On the side of a sewer robot's arm sits a flat gearbox that tilts the cutter head, 40 a year, and this is its inner half and the only link between arm and head. Depth counts outward from the arm's face, y forward from the lift axis, z from the arm's centre line. Five M6 screws join it to the arm at y 222, z −47; y 156, z ±48; and y 48, z ±40, with a 6 mm dowel at y 100, z −48. The head's 25 mm trunnion turns at y 358, z 0 in a 25 x 42 x 9 bearing at depth 4 to 13; a worm drive, 32 mm square with a locating pocket 40 x 10 mm at z 31 to 41, lies at z 30 above it on M4 screws 25.5 mm fore and aft and 12 mm up and down. An outer cover closes the grease space and carries the trunnion's outer end in a second bearing. At the lift axis, z 13, the arm's 42 mm pivot bearing stands 1 mm proud of the arm's face, and its shaft 5 mm. The worm drive's cable comes in by an M12 x 1.5 socket at y 190, z −22, and two M5 screws of the arm's own cover, at y 72 and 158, z −5, must stay within reach. The cutter brings 100 N, 126 mm from the trunnion, and the worm 2.1 kN, amid sewage.

The cutter's load is small, but the gears need exact places, so trunnion bearing and worm seat belong in one stiff piece. I mill it from 6061 plate, 17 mm thick, in two set-ups and hard-anodise it, with the bearing seat, the pad, the dowel holes and the threads masked: a coat of 0.05 mm would take 0.05 mm off the seat's bore.

The gear pocket is 11 mm deep and leaves a 6 mm floor, which takes countersunk M4 screws from the arm's side. These four and the two M4 grease plugs lead into the grease space, so each has a seal ring under its head. A pad 39.9 x 9.9 x 2.5 mm on the floor enters the worm drive's pocket. It sets the gears' centre distance and takes the 2.1 kN, so the screws need not. A 49 mm boss holds the bearing, with room behind it for an O-ring on the trunnion.

The pocket's rim is 9 mm wide. It holds a groove for a 1.5 mm cord, with ten M3 cover screws outside it, where they need no seals of their own. Two dowels place the cover. Behind the pocket the plate runs back along the arm to the lift axis, so that the M6 screws stand well apart.

The part in CadQuery (millimetres):

```python
"""Tilt housing. x is the depth plus 41, so the arm's face lies at x = 41; y runs backward from the lift axis, so places forward of it are negative; z is from the arm's centre line."""

import math
import cadquery as cq

PIVOT_Z = 13
TILT_Y = -358  # tilt axis, along the arm
PITCH = {3: 0.5}
TAP_DRILL = {3: 2.5}
CLEARANCE = {4: 4.5, 6: 6.6}
COUNTERBORE = {6: 11}
TIGHT = 0.02  # a dowel's hole is so much under its size
DRILL_POINT = 0.18  # height of a 140 degree point, in diameters
GROOVE = {1.5: (2.1, 1.1)}  # O-ring cord: width and depth of its groove


def corner_of(before, at, after, size):
    """Start, middle and end of a rounded corner."""
    a, b = (before - at).normalized(), (after - at).normalized()
    half = a.getAngle(b) / 2
    reach = size / math.tan(half)
    middle = at + (a + b).normalized() * (size * (1 / math.sin(half) - 1))
    return at + a * reach, middle, at + b * reach


def slab(points, start, end):
    """Extrudes an outline of (y, z, corner radius) along x."""
    spots = [cq.Vector(y, z) for y, z, _ in points]
    corners = [corner_of(spots[k - 1], spots[k], spots[(k + 1) % len(spots)], p[2]) for k, p in enumerate(points)]
    last = corners[-1][2]
    outline = cq.Workplane("YZ", origin=(start, 0, 0)).moveTo(last.x, last.y)
    for first, middle, final in corners:
        if (first - last).Length > 1e-6:
            outline = outline.lineTo(first.x, first.y)
        outline = outline.threePointArc((middle.x, middle.y), (final.x, final.y))
        last = final
    return outline.close().extrude(end - start)


def bore(*steps):
    """A stepped hole's tool: (diameter, depth) from the face inward, the last closed on the axis."""
    wall = [(d / 2, -depth) for d, depth in steps]
    section = [(0, wall[0][1]), *wall, *([(0, wall[-1][1])] if wall[-1][0] else [])]
    return cq.Workplane("XZ").polyline(section).close().revolve(360, (0, 0), (0, 1)).val()


def blind(d, depth, lead_in=0):
    mouth = [(d + 2 * lead_in, 0), (d, lead_in)] if lead_in else [(d, 0)]
    return bore(*mouth, (d, depth), (0, depth + DRILL_POINT * d))


def tapped(d, grip):
    """A blind thread for a screw that enters by grip."""
    depth, core = round(grip + 1.55 * PITCH[d], 1), TAP_DRILL[d]
    bottom = round(depth + 1.6 * PITCH[d], 1)
    return bore((d, 0), (d, depth), (core, depth), (core, bottom), (0, bottom + DRILL_POINT * core))


def cut_bores(part, face, points, tool):
    return part.copyWorkplane(face).pushPoints(points).cutEach(lambda loc: tool.moved(loc), True)


CARRIER_SCREWS = [(a * 12, b * 25.5) for a in (-1, 1) for b in (-1, 1)]
REGISTER_X, REGISTER_HALF, REGISTER_R = (-11, -1), 20, 3.5  # from the worm's axis and middle: the pad on the floor stands in a pocket of the worm drive, locates it and takes its thrust
REGISTER_HEIGHT = 2.5
REGISTER_PLAY = 0.04
TILT_CENTRES = 30

ARM_FAR = 41
ARM_Z = 54
LUG_R = 26
POSTS = [(y, -5) for y in (-72, -158)]  # where the screws of the arm's own cover lie
TILT_SOCKET = (-190, -22)
ARM_SCREWS, ARM_DOWEL = [(-222, -47), (-156, 48), (-156, -48), (-48, 40), (-48, -40)], (-100, -48)
PIVOT_SEAT = 41.98
SEALED_SEAT = [(PIVOT_SEAT + 1, 0), (PIVOT_SEAT, 0.5), (PIVOT_SEAT, 8.5), (37, 8.5), (37, 9), (28.2, 9), (28.2, 11.5), (25.3, 11.5)]  # a 6905 that stands 0.5 proud, over an O-ring 25 x 2
TILT_SPLIT = 58
TILT_FLOOR = 47
TILT_NOSE, TILT_TOP, TILT_COVER_REAR = 40, 58, -166
TILT_COVER_SCREWS = [(-365, 55.2), (-305, 55.2), (-235, 55.2), (-168.8, 30), (-168.8, -15), (-235, -37.2), (-305, -37.2), (TILT_Y - 10, -35.8), (TILT_Y - 36.4, -7.5), (TILT_Y - 37.2, 30)]
TILT_COVER_DOWELS = [(-330, -37.2), (-330, 55.2)]
OIL_SCREWS = [(TILT_Y + 28.6 * math.cos(math.radians(a)), 28.6 * math.sin(math.radians(a))) for a in (205, 280)]
TILT_BEARING = 45


def tilt_outline(inset):
    """The tilt cover's edge, or a line so far inside it."""
    front, rear, bottom, top = TILT_Y - TILT_NOSE + inset, TILT_COVER_REAR - inset, inset - TILT_NOSE, TILT_TOP - inset
    return [(front, bottom, TILT_NOSE - inset), (rear, bottom, 13.5 - inset), (rear, top, 13.5 - inset), (front, top, 13.5 - inset)]


nose, _, _, brow = tilt_outline(0)
housing = slab(
    [nose, (-250, -TILT_NOSE, 15), (-234, -ARM_Z, 15), (-36, -ARM_Z, 15), (-20, PIVOT_Z - LUG_R, 15), (LUG_R, PIVOT_Z - LUG_R, LUG_R), (LUG_R, PIVOT_Z + LUG_R, LUG_R), (-15, PIVOT_Z + LUG_R, 15),
     (-36, ARM_Z, 15), (-150, ARM_Z, 15), (-165, TILT_TOP, 15), brow],
    ARM_FAR, TILT_SPLIT,
)
housing = housing.cut(slab(tilt_outline(9), TILT_FLOOR, TILT_SPLIT))

seat_face = TILT_BEARING + 8.5
boss = cq.Workplane("YZ", origin=(TILT_FLOOR, TILT_Y, 0)).circle(49 / 2).extrude(seat_face - TILT_FLOOR)
register_pad = (
    cq.Workplane("YZ", origin=(TILT_FLOOR, TILT_Y, TILT_CENTRES - sum(REGISTER_X) / 2))
    .rect(2 * (REGISTER_HALF - REGISTER_PLAY), REGISTER_X[1] - REGISTER_X[0] - 2 * REGISTER_PLAY)
    .extrude(REGISTER_HEIGHT)
    .edges("|X")
    .fillet(REGISTER_R - REGISTER_PLAY)
)
housing = housing.union(boss).union(register_pad)

# O-ring groove
width, depth = GROOVE[1.5]
groove = slab(tilt_outline(6.8 - width / 2), TILT_SPLIT - depth, TILT_SPLIT).cut(
    slab(tilt_outline(6.8 + width / 2), TILT_SPLIT - depth, TILT_SPLIT)
)
housing = housing.cut(groove)

# from the cover's side, points as (y, z)
split = cq.Workplane("YZ", origin=(TILT_SPLIT, 0, 0))
housing = cut_bores(housing, cq.Workplane("YZ", origin=(seat_face, 0, 0)), [(TILT_Y, 0)], bore(*SEALED_SEAT, (25.3, seat_face - ARM_FAR)))
housing = (
    housing.copyWorkplane(split)
    .pushPoints(ARM_SCREWS)
    .cboreHole(CLEARANCE[6], COUNTERBORE[6], 7)
    .pushPoints(POSTS)
    .hole(11)  # ways to the screws of the arm's own cover; water drains out of the arm by them
)
housing = cut_bores(housing, split, TILT_COVER_SCREWS, tapped(3, 7))
housing = cut_bores(housing, split, TILT_COVER_DOWELS, blind(3 - TIGHT, 6.2))

# from the arm's side, points as (z, y)
arm_face = cq.Workplane("ZY", origin=(ARM_FAR, 0, 0))
floor = TILT_FLOOR - ARM_FAR
housing = (
    housing.copyWorkplane(arm_face)
    .pushPoints([(PIVOT_Z, 0)])
    .cboreHole(37, 42.1, 1, 6)  # over the arm's pivot bearing and shaft end, at the lift axis
    .pushPoints([(TILT_CENTRES + z, TILT_Y + y) for z, y in CARRIER_SCREWS])
    .cskHole(CLEARANCE[4], 2.24 * 4, 90, floor)  # for ISO 10642 heads
    .pushPoints([TILT_SOCKET[::-1]])
    .hole(12, floor)  # socket M12 x 1.5
    .pushPoints([(z, y) for y, z in OIL_SCREWS])
    .cskHole(4, 2.24 * 4, 90, floor)  # M4, to fill and drain the grease
)
housing = cut_bores(housing, arm_face, [ARM_DOWEL[::-1]], blind(6.1, 9, 0.5))

result = housing
```
